Eight UV lamps stand round a column on a thin, drum-shaped aluminium plinth. The plinth is open below and has to be fastened to a deck from underneath, with no screw in sight.

- Datum: the column's axis and the deck's top face.
- Plinth: inside diameter 296 mm; its rim stands on the deck.
- Screws: four M6 × 12 come up at radius 132, at 45 degrees to the robot's axes. They pass through 6 mm of sheet first.
- Lamp holders: eight at radius 108, every 45 degrees from the robot's x axis. Each is 22.6 mm in diameter and passes down through a 23 mm hole in the plinth's top, 61 mm above the deck. At its foot it has a peg 10 mm in diameter and 5.5 mm long, and it must be held upright; it presses down with up to 16 N while a lamp is changed.
- The column is 84 mm in diameter.
- Disinfectant may seep in.
- 60 needed yearly.

The plinth's thin wall can't hold a thread, so a flat ring inside its rim provides one. The ring is 5052 aluminium, the plinth's own kind of metal, laser cut and welded in. The two are then coated together, with the threads masked.

The thickness is 6 mm. An M6 × 12 that has passed 6 mm of sheet has 6 mm left, and all of it engages without standing out. The same depth takes the lamp holders' 5.5 mm pegs and keeps them off the deck. Their holes are 10.3 mm, so a holder drops in by hand. With that play so short a peg only keeps the holder's foot in place; the hole in the plinth's top, 55 mm above the ring, keeps it upright, with 0.2 mm of play all round.

Outside, the ring measures 295.6 mm, 0.2 mm less all round than the plinth, for an easy fit before welding. The bore is 170 mm. That leaves the column free and still keeps almost 18 mm of metal inside the pegs' holes. Four of those holes share an angle with the screws, with almost 16 mm of metal between them.

CAD program (build123d, mm):

```python
"""Plinth ring."""

from functools import cache
from math import cos, radians, sin
from build123d import *

SPUN = 2
PLINTH_D = 300
RING_T, PLINTH_RING_BORE, PLINTH_SCREW_R = 6, 170, 132
LAMPS, LAMP_R = 8, 108
SUPPORT_PEG = 10
CUT = Mode.SUBTRACT


def ring(radius, count, start=0, centre=(0, 0)):
    """Points evenly spaced on a circle."""
    return [(centre[0] + radius * cos(radians(start + 360 * k / count)), centre[1] + radius * sin(radians(start + 360 * k / count))) for k in range(count)]


def circles(diameter, points=((0, 0),), plane=Plane.XY):
    """A sketch of round holes."""
    with BuildSketch(plane) as sketch:
        with Locations(*points):
            Circle(diameter / 2)
    return sketch.sketch


def pierce(sketch, depth=8):
    """Cuts a sketch through the wall that it lies on."""
    extrude(sketch, amount=depth, both=True, mode=CUT)


LAMP_RING = ring(LAMP_R, LAMPS)


@cache
def make_plinth_ring():
    with BuildPart() as part:
        extrude(circles(PLINTH_D - 2 * SPUN - 0.4), RING_T)
        pierce(circles(PLINTH_RING_BORE))
        pierce(circles(6, ring(PLINTH_SCREW_R, 4, 45)))
        pierce(circles(SUPPORT_PEG + 0.3, LAMP_RING))
    return part.part


result = make_plinth_ring()
```
